Two flip-up filters hang on a 1.5 mm wire that must rest firmly in two positions, 100° apart, against 3.3 N mm; this spring supplies the force, about 11 N down on the wire, indoors, and 100,000 are needed a year. In mm from the wire's axis (y rearward, z up), the wire has cam flats over a length of 6 whose top lies at z 0.55 in the raised position and whose edges rise to 0.68 between, and it lies on a fixed shelf with its underside at z -2.45 and its back at y 2.55, and the edge between these rounded by 1. The spring goes on from behind with the wire in place, must keep the wire from sliding sideways, and has room 6 wide between fixed walls, from y -1.4 below the shelf, from y -1.7 above the wire, to y 3 at the rear and z 2.2 at the top.

A U that clasps shelf and wire closes the force on itself, so nothing else has to carry that force. It is blanked from 0.25 mm 301 spring strip along the grain, formed on a multi-slide and stress-relieved.

The width is 5.8 mm, which leaves 0.1 mm a side between the ends of the flats and so centres the wire. Both bends have a 1 mm inner radius, four times the thickness, and are formed to 92.5° instead of 90°. The upper leg then stands about 0.3 mm into the cam when free, and presses with an estimated 11 N when fitted. That force depends on the gap, so the gap is the size to check in production.

The last 0.65 mm of the upper leg turns up by 30°, to ride on to the wire from behind. The strip's corners are rounded by 0.3 mm.

CAD program (CadQuery, mm):

```python
"""Flip spring."""

import math

import cadquery as cq

CAM_HEIGHT = 0.55  # the two flats on which the wire rests lie so far from its axis
LEAF_T, LEAF_W, LEAF_R, LEAF_CORNER = 0.25, 5.8, 1, 0.3
LEAF_TIP = -1.3
LEAF_BACK = 2.9
LEAF_BOTTOM = -2.45
LEAF_LEG = 3.7  # the upper one
LIP_LENGTH, LIP_ANGLE = 0.65, 30  # that leg's end is turned up, to ride on to the cam
LEAF_BEND = 92.5  # it is drawn free, 0.3 into the cam; fitted, it stands square and presses with 11 N
LEAF_RUNS = [(LEAF_BACK - LEAF_T / 2 - LEAF_TIP, 0), (CAM_HEIGHT - LEAF_BOTTOM + LEAF_T, LEAF_BEND),
             (LEAF_LEG, LEAF_BEND), (LIP_LENGTH, -LIP_ANGLE)]  # each length of the strip, and the bend before it


def polar(length, angle):
    return cq.Vector(length * math.cos(math.radians(angle)), length * math.sin(math.radians(angle)))


corners, headings, heading = [cq.Vector(LEAF_TIP, LEAF_BOTTOM - LEAF_T / 2)], [], 0
for length, bend in LEAF_RUNS:
    heading += bend
    headings.append(heading)
    corners.append(corners[-1] + polar(length, heading))

# the strip's middle line: its ends, and where each bend starts and stops
stations = [(corners[0], headings[0])]
for corner, before, after in zip(corners[1:], headings, headings[1:]):
    setback = (LEAF_R + LEAF_T / 2) * math.tan(math.radians(abs(after - before) / 2))
    stations += [(corner - polar(setback, before), before), (corner + polar(setback, after), after)]
stations.append((corners[-1], headings[-1]))

left = [(point + polar(LEAF_T / 2, angle + 90)).toTuple()[:2] for point, angle in stations]
right = [(point + polar(LEAF_T / 2, angle - 90)).toTuple()[:2] for point, angle in reversed(stations)]

outline = cq.Workplane("YZ").moveTo(*left[0])
for side in (left, right):
    if side is right:
        outline = outline.lineTo(*side[0])
    for start, stop in zip(side[1:-1:2], side[2:-1:2]):
        outline = outline.lineTo(*start).tangentArcPoint(stop, relative=False)
    outline = outline.lineTo(*side[-1])

leaf = outline.close().extrude(LEAF_W / 2, both=True)
# the short edges across the thickness, at the strip's two ends
leaf = leaf.edges().filter(lambda e: e.Length() < LEAF_T + 0.01).fillet(LEAF_CORNER)

result = leaf
```
